- Supports one end of a wooden bench top and ties it to the frame.
- Datum: the top's underside, on the bench's front-to-back centreline.
- Top: 600 mm front to back, 25 mm thick. M6 inserts at 109 and 218 mm either side of the centreline, 19 mm in from the bracket's outer face. The outer ones move up to 3 mm as the wood swells.
- Frame: two rails, 19 mm wide and 44.5 mm high, centred 52 mm either side. Each end has an M6 thread 22.2 mm below the datum. The rails' tops touch the wood and may be cut down locally to suit.
- A turning hexagonal shaft, 11 mm across corners, passes 32 mm below the datum on the centreline.
- Load: 600 N on the top's front edge.
- Knees and hands come near it.
- 10,000 a year.

The piece needs a face against the rail ends and another under the wood, so it is an angle: 3.04 mm mild steel, blanked, folded once and powder coated.

The 34 mm flange lies under the wood, in steps cut into the rails. It is 530 mm long and ends 35 mm short of the top's edges. Its slots are 14 mm long for M6 screws, which gives the wood 4 mm either way.

The web is 47 mm deep over the rails, where the moment peaks at 600 N x 248 mm = 149 N m. Towards the tips, where it fades, the web tapers to 21 mm and leaves room for knees.

The shaft needs a notch in the middle. Its apex is rounded to 8 mm, which leaves 24 mm of web and clears the shaft by more than 2 mm. Half the moment reaches this section, about 164 MPa against a yield of 235.

CAD program (FreeCAD, mm):

```python
"""Bracket. The web's outer face lies at z = 0, the flange's upper face at y = 0."""

import math

import FreeCAD as App
import Part
from FreeCAD import Vector

TOP_W = 600
STAVES = 11
STAVE_W = TOP_W / STAVES
M6_CLEAR = 6.6
CORNER_R = 4
RAIL_H = 44.45
RAIL_Y = 52
BRACKET_L = 530
BRACKET_H = 47
BRACKET_TIP = 21
BRACKET_FLAT = 176
BRACKET_T = 3.04
NOTCH_W, NOTCH_APEX, NOTCH_R = 40, 18, 8
FLANGE_W, FLANGE_R, SLOT_X, SLOT_L = 34, 3.2, 19, 14
SLOT_YS = [k * STAVE_W for k in (-4, -2, 2, 4)]  # the slots let the top swell


def mirrored(half):
    return half + [(-x, y, r) for x, y, r in reversed(half) if x]


BRACKET_EDGE = [(0, -NOTCH_APEX, NOTCH_R), (NOTCH_W / 2, -BRACKET_H, 18),
                (BRACKET_FLAT / 2, -BRACKET_H, 60), (BRACKET_L / 2, -BRACKET_TIP, 8)]


def outline(corners):
    """A face through corners (x, y, radius)."""
    points = [Vector(x, y, 0) for x, y, r in corners]
    runs = []  # the start, middle and end of each corner's arc
    for i, (x, y, r) in enumerate(corners):
        p = points[i]
        if not r:
            runs.append((p, p, p))
            continue
        a = (points[i - 1] - p).normalize()
        b = (points[(i + 1) % len(points)] - p).normalize()
        half = a.getAngle(b) / 2
        setback = r / math.tan(half)
        middle = p + (a + b).normalize() * (r / math.sin(half) - r)
        runs.append((p + a * setback, middle, p + b * setback))
    edges = []
    for i, (start, middle, end) in enumerate(runs):
        if corners[i][2]:
            edges.append(Part.Arc(start, middle, end).toShape())
        edges.append(Part.LineSegment(end, runs[(i + 1) % len(runs)][0]).toShape())
    return Part.Face(Part.Wire(edges))


def slot(x, z):
    """A slot along x through the flange, centred on (x, z)."""
    r = M6_CLEAR / 2
    d = SLOT_L / 2 - r
    a, b = Vector(x - d, 0, z - r), Vector(x + d, 0, z - r)
    c, e = Vector(x + d, 0, z + r), Vector(x - d, 0, z + r)
    wire = Part.Wire([
        Part.LineSegment(a, b).toShape(),
        Part.Arc(b, Vector(x + d + r, 0, z), c).toShape(),
        Part.LineSegment(c, e).toShape(),
        Part.Arc(e, Vector(x - d - r, 0, z), a).toShape(),
    ])
    return Part.Face(wire).extrude(Vector(0, -BRACKET_T, 0))


profile = outline([(0, 0, FLANGE_R + BRACKET_T), (0, FLANGE_W, 0), (-BRACKET_T, FLANGE_W, 0),
                   (-BRACKET_T, BRACKET_T, FLANGE_R), (-BRACKET_H, BRACKET_T, 0), (-BRACKET_H, 0, 0)])
# stand the profile up: its x runs along y, its y along z
profile.Placement = App.Placement(Vector(-BRACKET_L / 2, 0, 0), App.Rotation(Vector(1, 1, 1), 120))
blank = outline(mirrored(BRACKET_EDGE + [(BRACKET_L / 2, 1, 0)])).extrude(Vector(0, 0, FLANGE_W))
holes = [Part.makeCylinder(M6_CLEAR / 2, FLANGE_W, Vector(x, -RAIL_H / 2, 0))
         for x in (-RAIL_Y, RAIL_Y)]
slots = [slot(y, SLOT_X) for y in SLOT_YS]

result = profile.extrude(Vector(BRACKET_L, 0, 0)).common(blank)
for hole in holes:
    result = result.cut(hole)
# the flange's two free corners
corner_edges = [e for e in result.Edges
                if abs(e.CenterOfMass.z - FLANGE_W) < 0.001
                and abs(abs(e.CenterOfMass.x) - BRACKET_L / 2) < 0.001]
result = result.makeFillet(CORNER_R, corner_edges)
for s in slots:
    result = result.cut(s)

Part.show(result)
```
